- Job: close one end of a welding positioner's hollow foot and carry its connector plate.
- Datum: middle of the wall's lower edge, on the foot plate; x across, z up.
- Fits inside a bent steel hood: 328 mm clear width, 71 mm clear height, upper corners of 24 mm inside radius. It is joined for good to hood and foot plate.
- Connector plate, 268 x 60 mm, lies on the outer face, centred at z = 35. Its four M5 screws sit at x = ±126, z = 15 and 55.
- Behind that plate, six sockets stand in a row from x = −95 to 95, with 30 mm collars.
- The cell's earth lead comes to an M6 screw with a 12 mm washer beside the plate.
- Someone may tug a lead with 500 N.
- Indoors, with welding spatter; 120 a year.

The wall has to fill the hood's end, let six sockets through and hold five screws. A flat plate does it, laser-cut from S355, which welds well to the hood and foot plate.

It measures 327.8 x 71 mm, leaving 0.1 mm a side, and its upper corners follow the hood's 24 mm radius. The window is 232 x 36 mm with 10 mm corners. That clears the 30 mm collars by 3 mm above and below, and the outermost ones by 6 mm at the ends.

The plate is 15 mm thick so that the M5 and M6 threads are cut straight into it. No weld nuts are needed inside a foot that is hard to reach once it is closed. Four M5 holes surround the window. The M6 earth hole is 148 mm from the middle, so its washer stays 8 mm clear of the connector plate.

The model, in FreeCAD:

```python
"""Connector end, drawn lying flat: y is the height above the foot plate (the brief's z), and z runs inward from the outer face."""

import FreeCAD as App
import Part
from FreeCAD import Vector

WELD_GAP = 0.1  # where one plate stands inside another
FOOT_T = 15
HOOD_D = 352
HOOD_TOP = 98
HOOD_T = 12
HOOD_R = 24
END_T = 15
POST_H = HOOD_TOP - HOOD_T - FOOT_T
PANEL_Z = 50
PANEL_HOLE_W, PANEL_HOLE_H, PANEL_SCREWS = 232, 36, (252, 40)
EARTH_SCREW_X = 148


def corners(width, depth):
    return [(sx * width / 2, sy * depth / 2) for sx, sy in ((1, 1), (-1, 1), (-1, -1), (1, -1))]


def holes(points, d, top, depth):
    return [Part.makeCylinder(d / 2, depth, Vector(x, y, top - depth)) for x, y in points]


def upright_edges(shape):
    return [e for e in shape.Edges if abs(e.CenterOfMass.z - END_T / 2) < 0.01]


def make_foot_end():
    width = HOOD_D - 2 * HOOD_T - 2 * WELD_GAP
    end = Part.makeBox(width, POST_H, END_T, Vector(-width / 2, 0, 0))
    top_corners = [e for e in upright_edges(end) if e.CenterOfMass.y > POST_H - 0.01]
    return end.makeFillet(HOOD_R, top_corners)


PANEL_HOLES = [(x, y + PANEL_Z - FOOT_T) for x, y in corners(*PANEL_SCREWS)]
EARTH_HOLE = (-EARTH_SCREW_X, PANEL_Z - FOOT_T)

end = make_foot_end()
panel_hole = Part.makeBox(
    PANEL_HOLE_W, PANEL_HOLE_H, END_T,
    Vector(-PANEL_HOLE_W / 2, PANEL_Z - FOOT_T - PANEL_HOLE_H / 2, 0),
)
end = end.cut(panel_hole.makeFillet(10, upright_edges(panel_hole)))
end = end.cut(holes(PANEL_HOLES, 5, END_T, END_T))
end = end.cut(holes([EARTH_HOLE], 6, END_T, END_T))

result = end
Part.show(result)
```
